We need the friction block for a bicycle disc brake pad, 200,000 a year. It is carried by a steel plate 1.5 mm thick, 19.5 mm wide (x from -9.5 to 10) and 30.6 mm long (y ±15.3), measured from the piston's axis. The plate has four 4 mm holes at x = ±3.5, y = ±7, which you may use.

From the plate's front to the rotor there is 2.75 mm, and a running gap of 0.2 to 0.3 mm must remain. The rotor's outer edge passes about 9 mm from the axis on the +x side. Drag acts along y.

In a panic stop the piston presses with 6.9 kN, and the drag is about 2.8 kN. The block gets hot and wet, and it should allow 1.5 mm of wear.

The block is a friction mix of fibres and fillers in phenolic resin, hot-pressed straight onto the plate, which carries an adhesive coat. Pressing it in place lets the mix flow into the plate's four holes, so it forms its own 4 mm pegs with no play.

The bond covers the whole back round the pegs, about 295 mm². 2.8 kN of drag is then about 9 MPa in shear, which the bond must hold when hot as well. The pegs cannot take over from it: on their 50 mm² the same drag is 56 MPa, more than a friction mix bears in shear. If the bond weakens with heat, they key the block only against light braking.

It is 2.5 mm thick, which leaves 0.25 mm to the rotor and 1 mm of lining after 1.5 mm of wear.

The outline is 25.4 mm long. Its outer side bows to x = 8.3, following the rotor's edge so that little of the face hangs over it. Corners are rounded to 3 mm, and the sides lean in by 5° so that the block leaves the mould.

The model, in CadQuery:

```python
"""Lining."""

import cadquery as cq

PLATE_T = 1.5
LINING_T = 2.5
KEY_HOLES = [(x, y) for x in (-3.5, 3.5) for y in (-7, 7)]
KEY_D = 4
LINING = [(-6.5, -12.7, 3), (6.4, -12.7, 3), (8.6, 0, 20), (6.4, 12.7, 3), (-6.5, 12.7, 3)]


def outline(corners):
    """A sketch through corners (x, y, radius)."""
    points = [c[:2] for c in corners]
    sketch = cq.Sketch().polygon(points + points[:1])
    for x, y, radius in corners:
        sketch = (
            sketch.reset()
            .vertices(cq.selectors.NearestToPointSelector((x, y, 0)))
            .fillet(radius)
        )
    return sketch.reset()


lining = (
    cq.Workplane("XY", origin=(0, 0, PLATE_T))
    .placeSketch(outline(LINING))
    .extrude(LINING_T, taper=5)
)
keys = cq.Workplane("XY").pushPoints(KEY_HOLES).circle(KEY_D / 2).extrude(PLATE_T)

result = lining.union(keys)
```
